The nose of a spraying drone needs an outer cover against sun, spray and knocks, and its colour shows the pilot which way the aircraft points. Use the top deck as z = 0, y forward from the aircraft's centre. A sealed electronics cowl beneath it is 88 mm high, reaches y = 339 mm and takes four 2.9 mm screws in its roof at x = ±45, y = 244 and 300 mm. Behind stands a tank that lifts straight out: its front is at y = 215 mm between x = ±68 mm, and its corners run back to x = ±155, y = 115 mm. Arms 40 mm thick leave forward and outward at 35 degrees from x = ±167, y = 295 mm, with their axis at z = -30 mm. The front propellers turn about x = ±594, y = 594 mm and reach 508 mm from there, so they sweep over the nose's corners; their blades' lowest points pass 78 mm above the deck. A forward radar occupies x = ±48, y = 433 to 459, z = -60 to -20 mm and must see ahead. Annual quantity: 4,000.

The cowl already seals the electronics, so the hood can be an open shell. I mould it in coloured ASA, which keeps its colour and toughness in sunlight, with 2.5 mm walls.

Flat, sloping faces with 10 mm edges shed water and draw easily from the mould; the sides lean 1.5°. The shell is 332 mm wide and reaches y = 485 mm, ahead of the radar. Its front edge ends about 17 mm below the deck, just above the radar's top, so the radar looks out beneath it. The front corners slope down under the propellers: there the shell stays below z = 50 mm, at least 28 mm under the blades.

The side edges stay at least 20 mm above the deck over the arms, then drop to z = -85 mm ahead of them as cheeks round the nose. At the rear the shell follows the tank with a 4 mm gap, so the tank lifts out past it.

Four deep wells carry the screw seats down to the cowl's roof and hide the heads.

CAD program (build123d, mm):

```python
"""Hood."""

import functools
import math
from build123d import *

DRAFT = 1
CLEAR = {3: 3.4, 4: 4.5, 5: 5.5}
TANK_R = 9
TANK_PLAN = [((138, -88, 0), -34, 0), ((155, 115, 0), -5, 0), ((155, 115, 0), 41, 0), ((0, 215, 0), 90, 0)]
HOOD_WALL = 2.5
HOOD_ROOF = [((0, 320, 118), 90, 60), ((163, 395, 20), 39, 55)]
HOOD_FACETS = [((0, 220, 132), 90, 82), ((70, 220, 132), 15, 65), ((122, 195, 110), -3, 20), ((166, 0, -85), 0, 1.5), ((166, 398, -85), 39, 1.5), ((0, 487, -85), 90, 1.5)]
HOOD_TRIM = [(150, 96), (232, 88), (262, 46), (325, 20), (342, 4), (350, -85), (398, -85), (420, -30), (500, -14)]
HOOD_SCREWS = [(x, y) for x in (-45, 45) for y in (244, 300)]
COWL_H = 88


def polar(r, angle):
    return r * math.cos(math.radians(angle)), r * math.sin(math.radians(angle))


def tan(angle):
    return math.tan(math.radians(angle))


CUT, KEEP = Mode.SUBTRACT, Mode.INTERSECT


def outline(points, radius=0, plane=Plane.XY):
    with BuildSketch(plane) as sketch:
        Polygon(*points, align=None)
        if radius:
            fillet(sketch.vertices(), radius)
    return sketch.sketch.face()


def pad(face, start, end, draft=0, mode=Mode.ADD, plane=Plane.XY):
    """Extrudes a sketch from one height over the plane to another; it narrows by the draft on its way."""
    face = face if face.normal_at().Z > 0 else -face
    rise = (0, 0, abs(end - start))
    solid = Solid.extrude_taper(face, rise, draft) if draft else Solid.extrude(face, rise)
    add(plane.offset(start).location * (solid if end > start else solid.mirror(Plane.XY)), mode=mode)


def bosses(spots, d, start, end, draft=0, mode=Mode.ADD, plane=Plane.XY):
    """Round bosses, d across at the start; they narrow by the draft toward the end."""
    height, base = abs(end - start), Plane((0, 0, start), z_dir=(0, 0, end - start))
    boss = Solid.make_cone(d / 2, d / 2 - height * tan(draft), height, base) if draft else Solid.make_cylinder(d / 2, height, base)
    add([plane.location * Pos(*spot) * boss for spot in spots], mode=mode)


def holes(spots, d, start, end, draft=0, plane=Plane.XY):
    bosses(spots, d, start, end, draft, CUT, plane)


def faceted(facets, radius, inset=0):
    """A body between facets (point, heading, elevation of the normal) and their mirror images in x, with rounded edges; inset gives the room behind a wall."""
    core, shrink = Solid.make_box(2000, 2000, 2000, Plane((-1000, -1000, -1000))), max(radius, inset)
    for (x, y, z), heading, elevation in facets:
        flat, up = polar(1, elevation)
        nx, ny = polar(flat, heading)
        for s in (1, -1) if abs(nx) > 1e-6 else (1,):
            normal = Vector(s * nx, ny, up)
            core = core.split(Plane(Vector(s * x, y, z) - normal * shrink, z_dir=normal), Keep.BOTTOM)
    return core.offset_3d(None, shrink - inset) if shrink > inset else core


def tank_clearance(gap, lean):
    """The room that hood and cowl leave round the tank's front."""
    facets = [((x + polar(gap, heading)[0], y + polar(gap, heading)[1], 0), heading, -lean) for (x, y, _), heading, _ in TANK_PLAN[2:]]
    return faceted([*facets, ((0, 0, 0), -90, 0), ((0, 0, 200), 0, 90), ((0, 0, -50), 0, -90)], TANK_R + gap)


@functools.cache
def hood_body(wall=0):
    return faceted([*HOOD_ROOF, *HOOD_FACETS, ((0, 160, 0), -90, 0), ((0, 0, -120), 0, -90)], 10, wall)


with BuildPart() as wells:
    bosses(HOOD_SCREWS, 10, COWL_H, 140, -DRAFT)
    add(hood_body(HOOD_WALL / 2), mode=KEEP)
with BuildPart() as hood:
    add(hood_body())
    add(hood_body(HOOD_WALL), mode=CUT)
    pad(outline([*HOOD_TRIM, (500, -130), (150, -130)]), -200, 200, mode=CUT, plane=Plane.YZ)
    add(tank_clearance(4, 0), mode=CUT)
    add(wells.part)
    holes(HOOD_SCREWS, 6.2, COWL_H + HOOD_WALL, 140, -DRAFT)
    holes(HOOD_SCREWS, CLEAR[3], COWL_H, COWL_H + HOOD_WALL)

result = hood.part
```
